Twenty a year, two per robot. One servo swings a left and a right arm together, and this shaft carries its torque across the body.

Distances are from the robot's middle, in mm, the same on both sides.
- Frame bushes, 6 mm bore, 15.5 to 21.5.
- Pinions, 21.8 to 35. Their D-shaped bores are 6 mm with the flat 2.42 from the axis.
- End bushes, 4 mm bore, 35.35 to 38.35, in side plates whose outer faces are at 39.
- The shaft enters from one side through the frame bushes; pinions and side plates follow.
- If one arm jams, 4 N m passes from one pinion to the other. In normal work it is 0.6 N m, and the shaft should then twist by less than 1° between the pinions.

Torque sizes this shaft. The main diameter is 5.97 mm, running in the 6 mm bushes. The weakest section is at the flats, 2.4 mm from the axis, where a circle of 5.38 mm still fits. For 4 N m that circle gives 16T/πd³ = 130 MPa in shear. Aluminium 7075-T6 takes about twice that and keeps the shaft near 6 g.

The 43.6 mm between the pinions twists by about 0.45° at 0.6 N m, inside the 1° allowed. The play of the pinions' bores on the flats comes on top.

The shaft is turned, 77 mm long. Each end steps down to a 3.97 mm journal, 3.5 mm long, for the end bushes. The steps lie at 35 mm, 0.35 mm from the bush flanges, and keep the shaft in place endwise.

The flats cover only the pinions' length, so the shaft stays round in the frame bushes. Both lie on the same side, which sets the two pinions alike.

The part in FreeCAD (millimetres):

```python
"""Cross shaft. It lies along z, with z = 0 at one end; the robot's middle is at z = 38.5."""

import FreeCAD as App
import Part
from FreeCAD import Vector

GAP = 0.3  # between a frame bush and its pinion
ARM_FACE = 5
SLEEVE_GEAR_X = 30
CROSS_BUSH = (6, 8, 6, 12, 1)
END_BUSH = (4, 5.5, 3, 9.5, 0.75)
CROSS_D, CROSS_FLAT, CROSS_HALF, CROSS_PLAY = 6, 2.4, 38.5, 0.03
FRAME_X = 18.5
FRAME_T = 2
PINION_X = FRAME_X + FRAME_T + CROSS_BUSH[4] + GAP

CROSS_FLATS = [(0, CROSS_HALF - PINION_X), (CROSS_HALF + PINION_X, 2 * CROSS_HALF)]
CROSS_JOURNAL = (END_BUSH[0] - CROSS_PLAY, CROSS_HALF - SLEEVE_GEAR_X - ARM_FACE)
SHAFT_CHAMFER = 0.3
d = CROSS_D - CROSS_PLAY
length = 2 * CROSS_HALF
flat = CROSS_FLAT
flats = CROSS_FLATS
journals = (CROSS_JOURNAL, CROSS_JOURNAL)

(d0, l0), (d1, l1) = journals
bar = Part.makeCylinder(d0 / 2, l0).multiFuse([
    Part.makeCylinder(d / 2, length - l0 - l1, Vector(0, 0, l0)),
    Part.makeCylinder(d1 / 2, l1, Vector(0, 0, length - l1)),
]).removeSplitter()
rims = [e for e in bar.Edges
        if abs(e.CenterOfMass.z) < 1e-4 or abs(e.CenterOfMass.z - length) < 1e-4]
bar = bar.makeChamfer(SHAFT_CHAMFER, rims)
for z0, z1 in flats:
    bar = bar.cut(Part.makeBox(d - flat, 2 * d, z1 - z0, Vector(flat, -d, z0)))

result = bar
Part.show(result)
```
